The four corner legs of a kitchen counter are hollow bars, 40 mm square outside with an 18 mm rounded outer corner and a 37.6 mm bore, and each needs an end piece that holds an M8 levelling stud, 35 mm long, on the bar's centre line; that makes 1,200 a year. Panel slots fold into the bore from one or both inner faces, up to 6.7 mm deep and between 12.2 and 16.2 mm from the inner corner, and a 4 mm blind rivet, 16 mm long before it is set, enters through one inner face, 20 mm from the bar's end and 27.5 mm from that corner. One piece should fit left and right legs, stand on a mopped floor, and take 1,100 N if the counter rocks on two feet.

Mopping rules out plain steel and wood, and 1,200 a year is enough for a mould, so the foot is moulded in black PA6. A 3 mm pad covers the bar's end. A 30 mm tenon with 2.2 mm walls goes inside and is left open round the inner corner, clear of the panel slots.

A sawn bar's bore varies, so the tenon has 0.3 mm of play and four narrow crush ribs take it up. They start 3 mm from the tip, which leads it in.

The stud screws into a 16 mm boss, tapped M8 through boss and pad for 20 mm. Four webs, 17 mm high, tie the boss to the tenon; draft thins them from 2 mm at the pad to 1.6 mm, 1.82 mm on average. Even without the pad's help they see 1,100 / (4 × 1.82 × 17) = 8.9 MPa in shear. A solid plug would shrink and sink. The foot is symmetrical about its diagonal, with a rivet hole in both inner faces, so it fits either hand.

The rivet sets the height of boss and webs: at 17 mm they end 1 mm short of it. A boss 21 mm high would stand in its way and leave 14.5 mm from the bar's face for a rivet that is 16 mm long before it is set, so the rivet's head couldn't seat.

The model, in OpenSCAD:

```openscad
/* Foot. Plugs a corner leg; four webs carry a boss that is tapped M8 for the glide. */

$fn = 96;
eps = 0.001;

BAR = 40;
NOSE = 18;
WALL = 1.2;
EDGE_PLAY = 0.5;
TUBE_DEPTH = 25;
LARGE_RIVET_HOLE = 4.2;
LOCK_HOLE = 20;  // from the bar's end to the rivet through the tenon
FITTING = 3;  // sets how deep the rivet holes are drilled
TENON = 30;
TENON_WALL = 2.2;
TENON_PLAY = 0.3;
DRAFT = 0.6;
RIB_WIDTH = 1.4;
PAD_WIDTH = 8;
RIB_LEAD = 3;
RIB_BITE = 0.045;
FOOT_PAD = 3;
FOOT_WEB = 2;
FOOT_BOSS = 16;
BOSS_LENGTH = 17;  // boss and webs end 1 mm short of the rivet
GLIDE_THREAD = 8;
PANEL_SEAT = BAR - TUBE_DEPTH;  // from a bar's inner corner to the panel's outer face
FACE_MID = BAR - TUBE_DEPTH / 2;
FOOT_HOLES = [  // rotation, position
    [[0, 90, 0], [0, FACE_MID, -LOCK_HOLE]],
    [[90, 0, 0], [FACE_MID, 0, -LOCK_HOLE]]
];

// Hole through the one wall at the origin.
module drill(diameter) {
    cylinder(h = 2.5 * FITTING, d = diameter, center = true);
}

module nosed_square(inset = 0) {
    far = BAR - inset;
    bend = BAR - NOSE;
    hull() {
        translate([inset, inset]) square([far - inset, bend - inset]);
        translate([inset, inset]) square([bend - inset, far - inset]);
        translate([bend, bend]) circle(r = NOSE - inset);
    }
}

// Drafted solids stand on z = 0 and narrow upwards.
module drafted_nosed_square(height, inset = 0) {
    hull() {
        linear_extrude(eps) nosed_square(inset);
        translate([0, 0, height - eps])
            linear_extrude(eps) nosed_square(inset + height * tan(DRAFT));
    }
}

module drafted_rect(size, height) {
    lean = height * tan(DRAFT);
    linear_extrude(height, scale = [1 - 2 * lean / size.x, 1 - 2 * lean / size.y])
        square(size, center = true);
}

module down() {
    mirror([0, 0, 1]) children();
}

// Crush rib on the y = 0 side, with a straight crest and a chamfered tip.
module rib(height) {
    crest = WALL - RIB_BITE;
    hull()
        for (slice = [[0, 0], [height - TENON_PLAY, 0], [height, TENON_PLAY]]) {
            depth = slice[0];
            inset = slice[1];
            lean = depth * tan(DRAFT);
            width = RIB_WIDTH - 2 * (lean + inset);
            translate([-width / 2, crest + inset, -depth])
                cube([width, 2 * WALL - lean - crest - 2 * inset, eps]);
        }
}

// Points to -z. It is open at the bar's slots, so that it springs; four crush ribs with straight crests bear all
// along it, and pads back the rivet holes.
module tenon(length = TENON) {
    for (angle = [0 : 90 : 270])
        translate([BAR / 2, BAR / 2, 0])
            rotate(angle)
                translate([0, -BAR / 2, 0])
                    rib(length - RIB_LEAD);

    near = 1.5 * WALL;
    far = BAR - 1.5 * WALL;
    for (spot = [[FACE_MID, near], [BAR - FACE_MID, far]])
        translate(spot) down() drafted_rect([PAD_WIDTH, WALL], length - RIB_LEAD);
    for (spot = [[near, FACE_MID], [far, BAR - FACE_MID]])
        translate(spot) down() drafted_rect([WALL, PAD_WIDTH], length - RIB_LEAD);

    // the core and the open corner are widest at the tenon's tip
    lean = length * tan(DRAFT);
    opening = 2 * (PANEL_SEAT + WALL + EDGE_PLAY + lean);
    difference() {
        down() drafted_nosed_square(length, WALL + TENON_PLAY);
        translate([0, 0, -length - eps]) {
            drafted_nosed_square(length + 2 * eps, WALL + TENON_PLAY + TENON_WALL - lean);
            drafted_rect([opening, opening], length + 2 * eps);
        }
    }
}

module boss() {
    cylinder(
        h = BOSS_LENGTH,
        r1 = FOOT_BOSS / 2,
        r2 = FOOT_BOSS / 2 - BOSS_LENGTH * tan(DRAFT)
    );
}

module foot() {
    difference() {
        union() {
            drafted_nosed_square(FOOT_PAD);
            tenon();
            translate([BAR / 2, BAR / 2, 0]) down() {
                boss();
                drafted_rect([BAR - 4 * WALL, FOOT_WEB], BOSS_LENGTH);
                drafted_rect([FOOT_WEB, BAR - 4 * WALL], BOSS_LENGTH);
            }
        }
        translate([BAR / 2, BAR / 2, 0])
            cylinder(h = 2 * BAR, d = GLIDE_THREAD, center = true);
        for (hole = FOOT_HOLES)
            translate(hole[1]) rotate(hole[0]) drill(LARGE_RIVET_HOLE);
    }
}

foot();
```
